- Covers the gap between an aircraft's body and its left wing, over the main spar's joint and the front end of a tail boom.
- Datum: x from the centreline, y aft from the wing's leading edge, z from the wing's root, 1185 above the ground.
- Body wall at x = 940, its top edge rising from z = 83 at y = 25 to 93 at y = 340; wing's end at x = 1090, reaching from about z = -42 to 85.
- The wing rises outward by 1.5°, so its end leans toward the body: x = 1091 at the bottom, 1088 at the top.
- Inside it: the boom, 100 across, centred at x = 990, z = 30, from y = 300 aft, with a ring round it reaching z = 88 at y = 317 to 323.
- Brackets on the wall, which reach out to x = 968, offer M4 threads above and below at x = 958, y = 270.
- It must go on after the wing is bolted up, and come off for inspection.
- Air pressure about 0.9 kPa; sun and rain.
- 48 a year.

The fairing carries only air loads, but has to blend a deep section at the body into a shallow one at the wing. That double taper suits a thermoformed shell. I choose ASA, which stands up to sunlight, with a wall of 3 mm measured square to x; through the slanting nose that is 2.6 mm.

The section shrinks steadily from 213 mm high at the body to 132 mm at the wing, so the shell draws off its tool toward the wide end. It is formed as a closed cup, then the end and the back are trimmed away. The open back, at y = 340, lets it slide on from the front over the finished joint.

Above the boom's ring it still clears by about 5 mm. It stops 0.5 mm from the wall. Aft of y = 25 its top passes up to 7 mm above the body's top edge, so a slot stays open to the rain there, as the back does. It stops 3 mm from the wing. The wing's end leans inboard and would leave an upright edge only 0.8 mm at the top, too little for a trimmed edge. So the edge is trimmed to the same 1.5°, from x = 1087 at z = 0 to 1085 at the top, and the wing's end doesn't rub on it. Four M4 screws, 8 mm long, hold it through 4.5 mm holes at y = 270: one above and one below near the body, at x = 958, and the same near the wing, at x = 1072.

The screws near the body aren't enough alone. Beyond the wall's brackets 119 mm of shell would hang free, and 0.9 kPa on 1.5 mm of ASA (2000 MPa) would lift the edge by about 0.0009 x 119^4 / (8 x 2000 x 1.5^3 / 12) = 40 mm. The underside slants, which makes it longer and only 1.36 mm thick, so its edge would give by twice that. Even a wall of 3 mm, at an eighth of these, would leave 5 mm above and 10 mm below. So I ask the wing's designer for two more such brackets, on the wing's end rib. They reach in to x = 1062 and lie against the inside of the shell, at z = 87 and -49 where the screws pass, with M4 threads in line with the holes at x = 1072. Without them the fairing mustn't fly.

The wall is 3 mm because ahead of the brackets 165 mm of flat underside run free to the nose's curve, and at half that wall they would bulge by about 5 x 0.0009 x 165^4 / (384 x 2000 x 1.36^3 / 12) = 21 mm. Twice the wall cuts that to an eighth, less than 3 mm, and the 94 mm between the brackets then bulge by less than 1 mm. The second 1.5 mm lies outside, so that the shell still fits over the brackets and the boom's ring. The nose's curve gives too, which these sums leave out, so the first one must be loaded to 0.9 kPa on its brackets before it flies.

The model, in build123d:

```python
"""Root fairing left. The finished part's z counts from the ground: 1185 more than from the wing's root."""

import math
from functools import cache
from build123d import *

CLEAR = {3: 3.4, 4: 4.5, 5: 5.5, 6: 6.6, 8: 9, 10: 11, 12: 13}
HALF = 940
WING_ROOT = 1090
WING_Z = 1185
DIHEDRAL = 1.5
FAIRING_WALL, FAIRING_END, CLEAT_Y = 3, 340, 270
CLEAT_X = HALF + 18, WING_ROOT - 18  # the screws near the body and near the wing
FAIRING_OUT = 1.5  # the outer face lies this far outside the corners, so that the inner one clears the brackets and the boom's ring
FAIRING_AT_BODY = [(440, -112), (60, -112, 170), (-98, -60, 60), (-92, 30, 70), (50, 98, 240), (440, 98)]
FAIRING_AT_WING = [(400, -42), (60, -42, 170), (-8, -18, 24), (0, 36, 50), (90, 87, 200), (400, 87)]


def right_of(a, b):
    """The unit vector to the right of the way from a to b."""
    length = math.dist(a[:2], b[:2])
    return Vector(b[1] - a[1], a[0] - b[0]) / length


def turning(a, b, c):
    """The angle in radians by which the outline turns right at b."""
    p, q = right_of(a, b), right_of(b, c)
    return math.atan2(p.Y * q.X - p.X * q.Y, p.dot(q))


def inset(corners, depth, closed=False):
    """The parallel outline at that depth into the metal."""
    out, last = [], len(corners) - 1
    for k, here in enumerate(corners):
        before, after = corners[k - 1], corners[(k + 1) % len(corners)]
        p = right_of(before, here) if k or closed else right_of(here, after)
        q = right_of(here, after) if k < last or closed else p
        moved = Vector(*here[:2]) + (p + q) * (depth / (1 + p.dot(q)))
        radius = [max(here[2] - depth * math.copysign(1, turning(before, here, after)), 0)] if here[2:] else []
        out.append((moved.X, moved.Y, *radius))
    return out


def outline(corners):
    """A face inside the corners, each rounded by its radius."""
    ends = []
    for before, here, after in zip(corners[-1:] + corners, corners, corners[1:] + corners[:1]):
        point, radius = Vector(*here[:2]), sum(here[2:])
        angle = turning(before, here, after)
        reach = radius * math.tan(abs(angle) / 2)
        ends.append((point + (Vector(*before[:2]) - point).normalized() * reach, point + (Vector(*after[:2]) - point).normalized() * reach, math.copysign(radius, angle)))
    with BuildSketch(mode=Mode.PRIVATE) as sketch:
        with BuildLine():
            for (start, end, radius), following in zip(ends, ends[1:] + ends[:1]):
                if radius:
                    RadiusArc(start, end, radius)
                Line(end, following[0])
        make_face()
    return sketch.sketch


def spot(at, outward):
    """The place of a fastener: its head bears at this point and faces outward."""
    return Plane(at, z_dir=outward).location


def drills(places, d, depth=14):
    """Cutters for holes at these places, for add(..., mode=Mode.SUBTRACT)."""
    bit = Solid.make_cylinder(d / 2, depth + 3, Plane.XY.offset(-depth))
    return [bit.moved(place) for place in places]


def block(x0, x1, y0, y1, z0, z1):
    return Solid.make_box(x1 - x0, y1 - y0, z1 - z0, Plane((x0, y0, z0)))


def fairing_section(x):
    share = (x - HALF) / (WING_ROOT - HALF)
    return [tuple(a + (b - a) * share for a, b in zip(p, q)) for p, q in zip(FAIRING_AT_BODY, FAIRING_AT_WING)]


def fairing_form(depth, start=HALF - 6, end=WING_ROOT + 6):
    """The solid inside the root fairing, at that depth under its outer face, measured square to x; z counts from the wing's root."""
    return Solid.make_loft([Plane.YZ.offset(x) * outline(inset(fairing_section(x), depth - FAIRING_OUT)).wire() for x in (start, end)], ruled=True)


def fairing_slope(k):
    return (FAIRING_AT_WING[k][1] - FAIRING_AT_BODY[k][1]) / (WING_ROOT - HALF)


def fairing_screw(k, x):
    """A screw's axis, from the corners' outline outward; k: 0 below, -1 above."""
    up = 1 if k else -1
    return spot((x, CLEAT_Y, WING_Z + fairing_section(x)[k][1]), (-up * fairing_slope(k), 0, up))


@cache
def make_root_fairing_left():
    with BuildPart() as fairing:
        with Locations((0, 0, WING_Z)):
            add(fairing_form(0))
            add(fairing_form(FAIRING_WALL), mode=Mode.SUBTRACT)
        add(block(HALF + 0.5, WING_ROOT, -200, FAIRING_END, 1000, 1400), mode=Mode.INTERSECT)
        beyond = block(0, 20, -200, 400, -200, 200).moved(Pos(WING_ROOT - 3, 0, WING_Z) * Rot(0, -DIHEDRAL, 0))  # the edge leans with the wing's end
        add([beyond] + drills([fairing_screw(k, x) for x in CLEAT_X for k in (0, -1)], CLEAR[4], 5), mode=Mode.SUBTRACT)
    return fairing.part


result = make_root_fairing_left()
```
